In an unpowered finger trainer, each digit is loaded by two silicone strands in line. This part joins them on the back of the digit and sets the length of the pair.

- Each strand ends in a soft stud: a button 6 mm across and 2.4 mm thick, a neck 3.2 mm across and 1.5 mm long, and a 5.5 mm bead centred 2.4 mm from the neck's middle. A 3 mm cord leaves the bead sideways.
- Longest setting: necks 12.7 mm either side of the part's middle, both beads on one face.
- Two more settings, about 17 and 29 mm shorter, by moving one stud. Its cord may be threaded through the part.
- Pull: 15 N along the line of the strands. A slack cord must not let a stud out.
- Changed by hand, without tools; usable either way up.
- Sweat, soapy water, bare skin.
- At most 40 mm long and 10 mm wide.
- 100,000 a year.

The studs are soft, so the link can be rigid and let them do the squeezing. I injection mould it in acetal, which is stiff, slippery and unharmed by soap.

A 1.4 mm web leaves the 1.5 mm neck 0.1 mm of play. Each half has a keyhole: a 4.4 mm window, through which the 6 mm button is squeezed, between two 3.3 mm seats. The 2.2 mm throats pinch the neck, so a slack cord can't back it out, and the pull always draws it away from them.

The outer seats lie 12.7 mm from the middle and the inner ones 4.7 mm. A stud moved to the far inner seat shortens the pair by 12.7 + 4.7 = 17.4 mm. Threaded through the far window and back to the near inner seat, it gives the shortest setting.

Two rims, 3 mm high, carry the pull past the windows. As the cords pull 2.4 mm above the middle of the web, 15 N gives 15 × 2.4 × 1.5 / 3.2 = 17 MPa of bending and 15 / 4.7 = 3 MPa of tension. Keyhole edges are rounded by 0.5 mm to spare the silicone. The mould parts at mid-web, and both faces are alike.

The part in build123d (millimetres):

```python
"""Link."""

import math
from build123d import *

NECK_D = 3.2
PLAY = 0.1  # between stud and link, on the neck's diameter and on its length
LINK_L = 32
LINK_W = 7.5
LINK_H = 3
DRAFT = 1
WEB = 1.4
WEB_L = 31.8
TROUGH_W = 5.6  # between the rims, in the middle of the web
TROUGH_TOP_W = 6.2
RIM_R = 0.25
PAD_D = 4
PAD_TOP_D = 3.4
PAD_H = 0.5
PIP_D = 2
PIP_H = 0.5
SEAT_AT = 12.7  # the outer seat, from the link's middle
SEAT_PITCH = 4  # from the window to each seat; the inner seat is for the shorter settings
SEAT_D = NECK_D + PLAY
WINDOW_D = 4.4
THROAT_W = 2.2  # it takes about 1 N to pass, and the cord's pull draws the neck away from it
THROAT_R = 0.7
KEYHOLE_R = 0.5  # on every edge that the silicone bears on


def make_rim():
    with BuildPart() as rim:
        straight = (LINK_L - LINK_H) / 2
        with BuildSketch(Plane.XZ.offset(straight)) as half:
            top = LINK_W / 2 - LINK_H / 2 * math.tan(math.radians(DRAFT))
            Polygon((TROUGH_W / 2, 0), (LINK_W / 2, 0), (top, LINK_H / 2), (TROUGH_TOP_W / 2, LINK_H / 2), align=None)
            fillet(half.vertices().group_by(Axis.Y)[-1], RIM_R)
        extrude(amount=-straight)
        mirror(about=Plane.XY)
        revolve(half.sketch, Axis((0, -straight, 0), (1, 0, 0)), 180)
        mirror(about=Plane.XZ)
    return rim.part


with BuildPart() as link:
    with BuildSketch(Plane.YZ):  # web
        SlotOverall(WEB_L, WEB)
    extrude(amount=TROUGH_TOP_W / 2 + RIM_R, both=True)
    with PolarLocations(0, 2):
        add(make_rim())
    fillet(link.edges(Select.NEW), RIM_R)
    with BuildSketch() as keyholes:
        with GridLocations(0, 2 * (SEAT_AT - SEAT_PITCH), 1, 2):
            Circle(WINDOW_D / 2)
            Rectangle(THROAT_W, 2 * SEAT_PITCH)
            with GridLocations(0, 2 * SEAT_PITCH, 1, 2):
                Circle(SEAT_D / 2)
        fillet(keyholes.vertices().filter_by(lambda v: math.isclose(abs(v.X), THROAT_W / 2)), THROAT_R)
    extrude(amount=WEB, both=True, mode=Mode.SUBTRACT)
    fillet([edge for side in link.faces().filter_by(Plane.XY) for hole in side.inner_wires() for edge in hole.edges()], KEYHOLE_R)
    with BuildSketch(Plane.XZ) as pad:  # with its pip, on both faces
        foot, top = WEB / 2, WEB / 2 + PAD_H
        with BuildLine():
            Polyline((0, top + PIP_H), (0, 0), (PAD_D / 2, 0), (PAD_D / 2, foot - PLAY), (PAD_TOP_D / 2, top), (PIP_D / 2, top))
            TangentArc((0, top + PIP_H), (PIP_D / 2, top), tangent=(1, 0))
        make_face()
        fillet(pad.vertices().filter_by(lambda v: math.isclose(v.Y, top)), RIM_R)
        mirror(about=Plane.XZ)
    revolve(axis=Axis.Z)
    fillet(link.edges(Select.NEW), RIM_R)

result = link.part
```
